Five blades in the mount of a removable e-bike battery enter five sprung clips as the pack slides on; wanted is the middle one, which is wired to nothing and carries no current, at 30,000 a year. From the front face of the 3 mm thick nylon plate that holds it, its clip pinches 10.1 mm ahead with about 9 N a leg, is made for a blade 1.52 mm thick, needs 5 mm of blade beyond the pinch and ends 26 mm ahead; the floor of the clip's pocket lies 3.9 mm below the blade's mid-height. Live blades stand 9 mm to either side between centres, a plastic screw post stands 9.4 mm behind the plate's front face, the pack may ride 0.7 mm high as it enters, and road spray gets in.

With no lead to join, this contact can stay a flat piece, blanked from 1.52 mm brass strip and silvered over nickel. It is 23 mm long and 6.5 mm high.

Ahead of the plate stand 16.5 mm, so the tip passes the clip's pinch by 6.4 mm. Behind the plate only 3.5 mm remain, since nothing is soldered there, and the end stays 2.9 mm clear of the screw post. The live blades are 9 - 1.52 = 7.5 mm away on each side.

The plate is moulded round the blade, and its nylon fills a 1.6 mm hole. That plug resists the clip's drag of about 2 x 9 N x 0.3 = 5.4 N, which over its two sheared faces of 2 mm² each is 1.3 MPa.

The tip's corners are rounded to 2.5 mm, because the lower edge clears the pocket's floor by only 0.65 mm and the pack may come in 0.7 mm high. The rear corners have a radius of 0.8 mm.

The model, in build123d:

```python
"""Centre blade."""

from build123d import *

BLADE_T = 1.52
BLADE_H = 6.5
BLADE_L = 25
BLADE_TIP_R = 2.5
PLATE_AHEAD = 7
KEY_HOLE = 1.6


def blade_outline(length):
    """From its rounded tip at x = 0; the plate's plastic runs through the hole."""
    with BuildSketch() as outline:
        Rectangle(length, BLADE_H, align=(Align.MIN, Align.CENTER))
        fillet(outline.vertices().group_by(Axis.X)[0], BLADE_TIP_R)
        with Locations((BLADE_L - PLATE_AHEAD, 0)):
            Circle(KEY_HOLE / 2, mode=Mode.SUBTRACT)
    return outline.sketch


with BuildPart() as blade:
    extrude(blade_outline(BLADE_L - 2), BLADE_T / 2, both=True)
    fillet(blade.edges().filter_by(Axis.Z).group_by(Axis.X)[-1], 0.8)

result = blade.part
```
